Design the carriage body of a rodless air slide. Datum: tube axis at mid-length, x along the travel, y up.

- Inside: a magnet carrier, 25.2 across, needs 0.4 to float all round. Retaining rings DIN 472, 26 x 1.2, hold it, with inner faces at x = ±28.5. Thrust is 141 N.
- Below: a block with two walls topped at y = -12. The channel between them runs from z = -9 to 9.2, floor at y = -21. M4 screws come through the -z wall at x = 0 and ±26.5, y = -17, reaching 7.8 in. Screw heads, 5.5 across, stand to y = -18.5 at x = ±10.75 and ±20.75, z = ±7.5.
- Ends: soft stops, 5.9 across, strike at y = -17.5, z = 0 with 650 N. Their faces are 313 apart; the stroke is 250.
- Tools up to 5 kg: four M4, 5 deep, on 25 x 18, on top and on the -z side. They must clear fixed plates reaching y = 16 and z = -16.5.

Yearly need: 2,000.

Stops 313 apart and 250 of stroke leave a body 63 long. Its section is the same all along, so I start from a hollow 6063-T6 extrusion, mill the tables, seat and tongue, bore it and anodise it.

Both tool faces lie 17.5 from the axis, which clears the plates by 1.5 on top and 1 at the side. The bore is 26. Above its crown the wall is only 4.5, but the tool holes sit 9 off centre, where the metal is 8.1 deep. That takes 5 of thread, and the drill stops about 0.6 short of the bore.

A tongue 18 wide drops into the channel and takes the cross screws and the stops' blows. It ends 0.2 above the floor, so the body rests on the two walls. Four slots across it, 6 wide and 2.7 high, pass over the screw heads with 0.4 to spare.

The ring grooves are 27.2 across and start 1.8 from each end. They leave 2.4 of wall on the plain side and 1.4 in the corners beside the tongue.

CAD program (build123d, mm):

```python
"""Slide body. Origin: the middle of the bore."""

from math import radians, tan
from build123d import *

TUBE_Y = 45
TABLE = 17.5  # from the tube's axis to the top table and to the side table
EDGE = 0.5  # chamfer on outside edges
MOUTH = 0.2  # chamfer on holes
LEAD_IN = 0.3  # chamfer on the body's ends and on the mouths of its bore
DRILL_POINT = 140
PITCH = {3: 0.5, 4: 0.7, 5: 0.8, 10: 1}
BLOCK_HOLES = (10, 15)
SLIDE_L = 63
SLIDE_BACK = 16  # from the tube's axis to the plain side
SEAM_Y = 33  # the body is seated on both walls of the joint block
TONGUE_W = 18
TONGUE_Y = 24.2
SLIDE_BORE = 26
TABLE_M, TABLE_THREAD, TABLE_DRILLED = 4, 5, 6.1
TABLE_HOLES = (25, 18)
CLIP_GROOVE_D = 27.2
CLIP_GROOVE_W = 1.3
CLIP_MARGIN = 1.8
BLOCK_X = SLIDE_L / 4
HEAD_ROOM_D = 6
HEAD_SLOT_DEPTH = 2.7
CROSS_Y, CROSS_PITCH, CROSS_SCREWS = 28, 26.5, 3
CROSS_M = 4
CROSS_THREAD = 9
CROSS_DRILLED = 11
X, Y, Z = Vector(1, 0, 0), Vector(0, 1, 0), Vector(0, 0, 1)
ENDS = (-1, 1)


def row(pitch, count):
    """Evenly spaced places about 0."""
    return [pitch * (k - (count - 1) / 2) for k in range(count)]


CROSS_XS = row(CROSS_PITCH, CROSS_SCREWS)
BLOCK_SCREW_XS = [end * BLOCK_X + x for end in ENDS for x in row(BLOCK_HOLES[0], 2)]
TABLE_PATTERN = [(x, across) for x in row(TABLE_HOLES[0], 2) for across in row(TABLE_HOLES[1], 2)]


def tap_drill(m):
    return m - PITCH[m]


def point_length(d):
    return d / 2 / tan(radians(DRILL_POINT / 2))


def drill(places, out, *steps, mouth=MOUTH, pointed=True):
    """Stepped holes in the face that looks along out. Each step is (diameter, depth), the widest first."""
    outline, above = [(0, 0)], mouth
    if mouth:
        outline.append((steps[0][0] / 2 + mouth, 0))
    for d, depth in steps:
        outline += [(d / 2, -above), (d / 2, -depth)]
        above = depth
    outline.append((0, -depth - point_length(d) * pointed))
    with BuildPart(mode=Mode.PRIVATE) as hole:
        revolve(half_section(outline), Axis.Z)
    with Locations(*[Plane(place, z_dir=out) for place in places]):
        add(hole.part, mode=Mode.SUBTRACT)


def tap(places, out, m, thread, drilled):
    """Blind tapped holes."""
    drill(places, out, (m, thread), (tap_drill(m), drilled))


def half_section(outline):
    """The sketch of a turned piece from (radius, z) corners."""
    with BuildSketch(Plane.XZ, mode=Mode.PRIVATE) as section:
        Polygon(*outline, align=None)
    return section.sketch


def between(y, z, mode=Mode.ADD):
    """A rectangle of a cross section, from and to in Y and in Z."""
    with Locations((min(y), min(z))):
        Rectangle(abs(y[1] - y[0]), abs(z[1] - z[0]), align=Align.MIN, mode=mode)


def body_section(stock=0):
    """The body's outline about the tube's axis; stock is left on both tables, on the seat and on the tongue's flanks."""
    seam, half = SEAM_Y - TUBE_Y - stock, TONGUE_W / 2 + stock
    with BuildSketch(Plane.YZ, mode=Mode.PRIVATE) as section:
        between((seam, TABLE + stock), (-TABLE - stock, SLIDE_BACK))
        between((TONGUE_Y - TUBE_Y, seam), (-half, half))
        corners = section.vertices().sort_by_distance((seam, 0, 0))[2:]
        chamfer(corners, EDGE)
    return section.sketch


with BuildPart() as body:
    extrude(body_section(), amount=SLIDE_L / 2, both=True)
    chamfer(body.edges().filter_by(Plane.YZ), LEAD_IN)
    for end in ENDS:
        drill([X * end * SLIDE_L / 2], X * end, (SLIDE_BORE, SLIDE_L / 2), mouth=LEAD_IN)
        with BuildSketch(Plane.YZ.offset(end * (SLIDE_L / 2 - CLIP_MARGIN))):
            Circle(CLIP_GROOVE_D / 2)
        extrude(amount=-end * CLIP_GROOVE_W, mode=Mode.SUBTRACT)
    with BuildSketch(Plane.XZ.offset(TUBE_Y - TONGUE_Y)):
        with Locations(*[(x, 0) for x in BLOCK_SCREW_XS]):
            Rectangle(HEAD_ROOM_D, TONGUE_W)
    extrude(amount=-HEAD_SLOT_DEPTH, mode=Mode.SUBTRACT)
    tap([(x, TABLE, z) for x, z in TABLE_PATTERN], Y, TABLE_M, TABLE_THREAD, TABLE_DRILLED)
    tap([(x, y, -TABLE) for x, y in TABLE_PATTERN], -Z, TABLE_M, TABLE_THREAD, TABLE_DRILLED)
    tap([(x, CROSS_Y - TUBE_Y, -TONGUE_W / 2) for x in CROSS_XS], -Z, CROSS_M, CROSS_THREAD, CROSS_DRILLED)

result = body.part
```
